- A fixed hand for a small humanoid: it should look like a hand and let pupils hook 50 g on it.
- Datum: elbow axis; x along the forearm toward the fingers, in mm.
- It is carried by the elbow servo, whose body is 20 wide, 40.5 between its end faces, and reaches to x = 30.
- Drive face screws: x = 20, 7 to either side, and x = 27. Idler face screws: x = 12.5 and 27.5, 7.5 to either side.
- The elbow swings 90° each way inside a yoke with cheeks 53.4 apart.
- The same piece should fit the left and the right arm.
- It hits the floor when the robot falls, and children handle it.
- Indoors; 2,000 a year.

Nothing moves here, so the hand can be one folded piece that is also the servo's bracket. I use 1.5 mm aluminium 5052-H32, laser-cut with four bends of 1.5 mm inside radius, which it takes without cracking.

Two cheeks, 40.9 mm apart inside, grip the servo. Both have the drive-face holes and the outer idler holes, so the piece fits either arm. Beyond the servo the cheeks run on as two round-ended thumbs, which cost no extra part.

The back of the hand joins the cheeks and continues into four fingers 6.5 mm wide. They bend by 40° and then 70°, and reach 82 mm from the elbow. About 14 mm stays open between thumbs and fingers for a handle. With the forearm hanging straight down, the fingertips rise by 20° and hold it; with only 30° at the second bend they would slope 20° downward and it would slide off. It still slides off when the forearm swings more than 20° toward the back of the hand. A 3.5 mm bar joins the fingertips, so no finger has a free end to be bent or to catch a child's sleeve.

With 0.5 N at the fingertips, 31 mm from the knuckle line, the four finger roots see less than 2 MPa. A fall is harder on them: 30 N there, less than twice the weight of the 1.7 kg robot, gives about 95 MPa. The palm sees more, about 120 MPa, where its window leaves 26 mm of width 39 mm from the fingertips. 5052-H32 yields near 190 MPa, so both bear that knock; in 1 mm sheet the palm would see some 270 MPa and bend. Above some 47 N it still bends. The window and round hole in the palm are decoration.

The model, in build123d:

```python
"""Hand."""

import math
from functools import cache
from build123d import *

SHEET = 1.5  # in 1 mm the palm would bend in a fall
BEND_R = 1.5  # one thickness, so that the sheet doesn't crack
FOLD = BEND_R + SHEET  # from the outside of a square bend to where the flat begins
RELIEF = 1  # notches where bends end
CORNER_R = 1
M2_CLEAR = 2.2
SERVO_W = 20
SERVO_H = 40.5
FACE = SERVO_H / 2
HORN_R = 7
MOUNT, SQUARE = 20, 7.5  # centre of the mounting holes; half the side of their square on the idler face
DRIVE_FAR = (MOUNT + HORN_R, 0)
DRIVE_SCREWS = [(MOUNT, HORN_R), (MOUNT, -HORN_R), DRIVE_FAR]
IDLER_FAR = [(MOUNT + SQUARE, SQUARE), (MOUNT + SQUARE, -SQUARE)]
BRACKET_W = 23
EDGE = BRACKET_W / 2
PLAY = 0.2  # on each side of a servo, for paint and bending; the bracket's screws draw it shut
FORK = FACE + PLAY
HAND_TOP, PALM_TOP, THUMB_ROOT, CHEEK_END, THUMB_TIP, KNUCKLE = 12, 31, 43, 49, 62.5, 68.5
THUMB_W = 8.5
PALM_WINDOW = [(34, -8.5), (47, -8.5), (54, 0), (47, 8.5), (34, 8.5)]
PALM_HOLE, PALM_HOLE_D = 60.5, 7.5  # this hole and the finger slots keep two thicknesses from the knuckle bend
FINGER_W, FINGER_ROOT, FINGER_BAR = 6.5, 3.1, 3.5
FINGER_BENDS, FINGER_LENGTHS = (40, 70), (15, 17)  # more than 90 degrees in all, to hold a handle on a hanging forearm


def outline(points, radius=0, keep=lambda corner: False):
    """A polygon whose corners are rounded, except those that keep() picks."""
    with BuildSketch() as shape:
        Polygon(*points, align=None)
        if radius:
            fillet([v for v in shape.vertices() if not keep(v)], radius)
    face = shape.face()
    return face if face.normal_at().Z > 0 else -face


def holes(spots, d=M2_CLEAR):
    with Locations(*spots):
        Circle(d / 2, mode=Mode.SUBTRACT)


def bend(start, end, outward, angle=90):
    """A bend about the line from start to end, swept right-handed from outward. Gives the outside of the flat that follows."""
    start, run, outward = Vector(start), Vector(end) - Vector(start), Vector(outward)
    with BuildSketch(Plane(start, x_dir=outward, z_dir=outward.cross(run))) as section:
        with Locations((BEND_R, 0)):
            Rectangle(SHEET, run.length, align=(Align.MIN, Align.MIN))
    revolve(section.sketch, Axis(start, run), angle)
    outward = outward.rotate(Axis((0, 0, 0), run), angle)
    return Plane(start + outward * FOLD, x_dir=run, z_dir=-outward)


def setback(angle):
    """From the sharp outer corner of a bend to where the flat begins."""
    return FOLD * math.tan(math.radians(angle / 2))


@cache
def make_hand():
    """In the elbow servo's frame, the back of the hand toward +y. One piece fits either arm."""
    y, z, side, inner = EDGE - FOLD, FORK - BEND_R, FORK + SHEET, -SERVO_W / 2
    knuckle, thumb = KNUCKLE - setback(FINGER_BENDS[0]), inner + THUMB_W
    with BuildPart() as part:
        with BuildSketch(Plane.XY.offset(FORK), Plane.XY.offset(-FORK - SHEET)):
            edge = [(HAND_TOP, inner), (THUMB_TIP - THUMB_W / 2, inner), (THUMB_TIP - THUMB_W / 2, thumb), (THUMB_ROOT, thumb), (CHEEK_END, y - 1), (CHEEK_END, y)]
            edge += [(PALM_TOP - RELIEF, y), (PALM_TOP - RELIEF, EDGE - 0.5), (HAND_TOP, EDGE - 0.5)]
            add(outline(edge, CORNER_R, lambda v: v.X > HAND_TOP))
            with Locations((THUMB_TIP - THUMB_W / 2, inner + THUMB_W / 2)):
                Circle(THUMB_W / 2)
            with Locations((PALM_TOP - RELIEF / 2, y)):
                Circle(RELIEF / 2, mode=Mode.SUBTRACT)
            holes(DRIVE_SCREWS + IDLER_FAR)
        extrude(amount=SHEET)
        bend((PALM_TOP, y, z), (CHEEK_END, y, z), (0, 1, 0))
        bend((CHEEK_END, y, -z), (PALM_TOP, y, -z), (0, 1, 0))
        with BuildSketch(Plane.XZ.offset(-EDGE)):
            half = [(PALM_TOP, z), (CHEEK_END + RELIEF, z), (CHEEK_END + RELIEF, side), (knuckle, side)]
            add(outline(half + [(u, -v) for u, v in reversed(half)]))
            holes([(CHEEK_END + RELIEF / 2, s * z) for s in (-1, 1)], RELIEF)
            add(outline(PALM_WINDOW, CORNER_R / 2), mode=Mode.SUBTRACT)
            holes([(PALM_HOLE, 0)], PALM_HOLE_D)
        extrude(amount=SHEET)
        width, (first, second) = 2 * side, FINGER_LENGTHS
        pitch = (width - FINGER_W) / 3
        slots = [(FINGER_W + k * pitch, (k + 1) * pitch) for k in range(3)]
        fingers = bend((knuckle, y, side), (knuckle, y, -side), (0, 1, 0), FINGER_BENDS[0])
        with BuildSketch(fingers):
            Rectangle(width, first, align=(Align.MIN, Align.MIN))
            for a, b in slots:
                add(outline([(a, FINGER_ROOT), (b, FINGER_ROOT), (b, first), (a, first)], CORNER_R, lambda v: v.Y == first), mode=Mode.SUBTRACT)
        extrude(amount=SHEET)
        for k in (3, 2, 1, 0):
            tips = bend(*(fingers.from_local_coords((k * pitch + u, first, FOLD)) for u in (0, FINGER_W)), -fingers.z_dir, FINGER_BENDS[1])
        with BuildSketch(tips):
            add(outline([(0, 0), (width, 0), (width, second), (0, second)], CORNER_R, lambda v: v.Y == 0))
            for a, b in slots:
                add(outline([(a, 0), (b, 0), (b, second - FINGER_BAR), (a, second - FINGER_BAR)], CORNER_R, lambda v: v.Y == 0), mode=Mode.SUBTRACT)
        extrude(amount=SHEET)
    return part.part


result = make_hand()
```
